This is the body of an endless track for a robot that weighs 5.0 kg with its payload and steers by skidding.

- Two wheels, 212.5 mm between axles, adjustable by −10 and +5 mm. Rim 92.5 mm; 12 teeth, 8 mm thick, reaching 101 mm diameter. One turn must move the track 300 mm.
- A woven polyester winding takes the pull and lies inside. It is 50 mm wide and about 1.2 mm thick, centred 47.75 mm from the wheel's axis. Teeth pass through it.
- Pull: up to 80 N from a stalled motor; 75 N in each run when the robot hangs on a sill.
- Neither teeth nor winding may touch the ground.
- The deck's underside is 64 mm above the axles.
- Dry paving, concrete and carpet, −10 to 45 °C.
- 300 a year.

Natural rubber grips dry ground and bends easily round a small wheel. An endless band with a winding inside cannot be cut from sheet, so it is moulded over the winding on a mandrel.

The winding has to lie on the pitch line, 1.5 mm outside the 46.25 mm rim radius. A 3 mm band puts it in the middle, and a width of 52 mm covers each edge with 1 mm of rubber. Twelve teeth over 300 mm fix the pitch at 25 mm. Two runs of 212.5 mm and one full turn add up to 725 mm, hence 29 holes, each 11.5 mm across.

Teeth stand 1.25 mm out of the band, so the lugs are 4 mm high and keep them off the ground. The lugs are chevrons, swept by half a pitch, so that each meets the ground gradually. Their sides have 8° of draft to leave the mould. Toward the edges they sink by over 2 mm, which eases the scrubbing in a turn.

CAD program (FreeCAD, mm):

```python
"""Track. The rubber round the cord. The origin lies midway between the two axles: X along the runs (the front wheel is at -AXLE_Y on it), Y up, Z across the band."""

import math
import FreeCAD as App
import Part
from FreeCAD import Vector

TRACK_WIDTH = 52
TRACK_THICK = 3
TRACK_PITCH = 25
TRACK_HOLES = 29
TRACK_HOLE_D = 11.5
CORD_WIDTH, CORD_PLY, CORD_PLIES = 50, 0.25, 4  # woven polyester in the middle of the band; the four plies together stretch 1% at 150 N
CORD_CLIMB = CORD_PLY + 0.05  # from ply to ply, with the rubber cement between them
CORD_LAP = 2 * TRACK_PITCH  # the strip's end runs this far past its start
CORD_START = TRACK_PITCH / 4 + CORD_LAP / 2  # from the middle of the upper run: both ends lie under a lug
LUG_HEIGHT = 4
LUG_WIDTH = 4.4
LUG_FLAT = 25
LUG_SPAN = 49
LUG_SWEEP = 12.5
LUG_DRAFT = 8
LUG_FADE = (8, 3)  # the wings sink toward the edge: over this width, by this much
WHEEL_D = 92.5
TEETH = 12
RUN_PITCHES = (TRACK_HOLES - TEETH) / 2
AXLE_Y = RUN_PITCHES * TRACK_PITCH / 2
PITCH_R = (WHEEL_D + TRACK_THICK) / 2
CORD_R = PITCH_R - CORD_PLY / 2 - (2 * CORD_PLIES - 1) * CORD_CLIMB / 4  # inside of the first ply: the winding's mean lies on the pitch line
UP = Vector(0, 0, 1)


def track_station(pitches):
    """The outer face of the track, so many pitches on from the top of the front wheel: X the way it runs, Z outward."""
    half_loop, along = divmod(pitches % TRACK_HOLES, TRACK_HOLES / 2)
    angle = 90 + 360 * min(along, TEETH / 2) / TEETH
    run = max(along - TEETH / 2, 0) * TRACK_PITCH
    return (
        App.Placement(Vector(0, 0, 0), App.Rotation(UP, 180 * half_loop))
        * App.Placement(Vector(run - AXLE_Y, 0, 0), App.Rotation(UP, angle))
        * App.Placement(Vector(WHEEL_D / 2 + TRACK_THICK, 0, 0), App.Rotation(Vector(1, 1, 1), 120))
    )


def cord_turn(r, x):
    """The room within one turn of a face of the winding, from the upper run round to the upper run. It climbs one ply on the rear curve."""
    z = -CORD_WIDTH / 2
    top = r + CORD_CLIMB
    start, end = Vector(x, r, z), Vector(x, top, z)
    front_top, front_low = Vector(-AXLE_Y, r, z), Vector(-AXLE_Y, -r, z)
    rear_low, rear_top = Vector(AXLE_Y, -r, z), Vector(AXLE_Y, top, z)
    edges = [
        Part.makeLine(start, front_top),
        Part.Arc(front_top, Vector(-AXLE_Y - r, 0, z), front_low).toShape(),
        Part.makeLine(front_low, rear_low),
        Part.Arc(rear_low, Vector(AXLE_Y + (r + top) / 2, CORD_CLIMB / 2, z), rear_top).toShape(),
        Part.makeLine(rear_top, end),
        Part.makeLine(end, start),
    ]
    return Part.Face(Part.Wire(edges)).extrude(Vector(0, 0, CORD_WIDTH))


def cord_room():
    """The winding as one cemented band, without its holes."""
    outside = cord_turn(CORD_R + CORD_PLY + (CORD_PLIES - 1) * CORD_CLIMB, CORD_START - CORD_LAP)
    inside = cord_turn(CORD_R, CORD_START)
    return outside.cut(inside)


def slot(r):
    """A block with round ends about the two axles, as wide as the track."""
    z = -TRACK_WIDTH / 2
    a, b = Vector(-AXLE_Y, r, z), Vector(-AXLE_Y, -r, z)
    c, d = Vector(AXLE_Y, -r, z), Vector(AXLE_Y, r, z)
    edges = [
        Part.Arc(a, Vector(-AXLE_Y - r, 0, z), b).toShape(),
        Part.makeLine(b, c),
        Part.Arc(c, Vector(AXLE_Y + r, 0, z), d).toShape(),
        Part.makeLine(d, a),
    ]
    return Part.Face(Part.Wire(edges)).extrude(Vector(0, 0, TRACK_WIDTH))


def lug_body():
    """One lug, drafted all round, with Z = 0 on the outer face of the track."""
    root = TRACK_THICK / 2  # the lugs start inside the band, so that they meet it on the curves too
    draft = math.tan(math.radians(LUG_DRAFT))
    half = LUG_WIDTH / 2 + root * draft
    middle = [(-LUG_SWEEP / 2, -LUG_SPAN / 2), (LUG_SWEEP / 2, -LUG_FLAT / 2), (LUG_SWEEP / 2, LUG_FLAT / 2), (-LUG_SWEEP / 2, LUG_SPAN / 2)]
    wing = half * math.hypot(1, 2 * LUG_SWEEP / (LUG_SPAN - LUG_FLAT))
    ahead = [(x + (half if x > 0 else wing), y + (0 if x < 0 else math.copysign(wing - half, y))) for x, y in middle]
    behind = [(x - (half if x > 0 else wing), y - (0 if x < 0 else math.copysign(wing - half, y))) for x, y in middle]
    ring = [Vector(x, y, -root) for x, y in ahead + behind[::-1]]
    low, high = 0.25, root + LUG_HEIGHT + 0.5  # above the ring; the cones in the inner bends start just clear of their tips

    ribs = []
    bends = []
    for before, corner, after in zip(ring[-1:] + ring[:-1], ring, ring[1:] + ring[:1]):
        a = UP.cross(corner - before).normalize()
        b = UP.cross(after - corner).normalize()
        bend = math.degrees(a.getAngle(b)) if a.cross(b).z < 0 else 0
        inward = [a, b] if bend else [(a + b) * (1 / (1 + a.dot(b)))]
        ribs.append([[corner + (move * draft + UP) * h for h in (low, high)] for move in inward])
        bends.append(bend)

    sides = []
    for corner, bend, rib, following in zip(ring, bends, ribs, ribs[1:] + ribs[:1]):
        if bend:
            sides.append(Part.makeLine(*rib[0]).revolve(corner, Vector(0, 0, -1), bend))
        (p, q), (s, t) = rib[-1], following[0]
        sides.append(Part.Face(Part.makePolygon([p, s, t, q, p])))

    caps = []
    for z in (low - root, high - root):
        rim = [e for side in sides for e in side.Edges if all(abs(v.Z - z) < 1e-5 for v in e.Vertexes)]
        caps.append(Part.Face(Part.Wire(rim)))
    return Part.makeSolid(Part.makeShell(sides + caps))


def crown_body():
    """The room for the lugs, sunk toward both edges of the track."""
    r, z = WHEEL_D / 2 + TRACK_THICK + LUG_HEIGHT, TRACK_WIDTH / 2
    fade = [(r - LUG_FADE[1], -z), (r, -z + LUG_FADE[0]), (r, z - LUG_FADE[0]), (r - LUG_FADE[1], z)]
    upper = [Vector(-AXLE_Y, y, h) for y, h in fade]
    lower = [Vector(-AXLE_Y, -y, h) for y, h in fade[::-1]]
    run = Part.Face(Part.makePolygon(upper + lower + upper[:1])).extrude(Vector(2 * AXLE_Y, 0, 0))
    axle = [Vector(-AXLE_Y, 0, z), Vector(-AXLE_Y, 0, -z)]
    front = Part.Face(Part.makePolygon(upper + axle + upper[:1])).revolve(axle[1], UP, 180)
    rear = front.rotated(Vector(0, 0, 0), UP, 180)
    return run.multiFuse([front, rear]).removeSplitter()


def track_body(holes=range(TRACK_HOLES)):
    """The whole track, cord and rubber."""
    inner, outer = WHEEL_D / 2, WHEEL_D / 2 + TRACK_THICK
    lug = lug_body()
    crown = crown_body()
    band = slot(outer).cut(slot(inner))
    lugs = [lug.transformed(track_station(k + 0.25).toMatrix()).common(crown) for k in range(TRACK_HOLES)]
    body = band.multiFuse(lugs).removeSplitter()
    hole = Part.makeCylinder(TRACK_HOLE_D / 2, 4 * TRACK_THICK, Vector(0, 0, -2 * TRACK_THICK))
    return body.cut([hole.transformed(track_station(k).toMatrix()) for k in holes])


result = track_body().cut(cord_room())
Part.show(result)
```
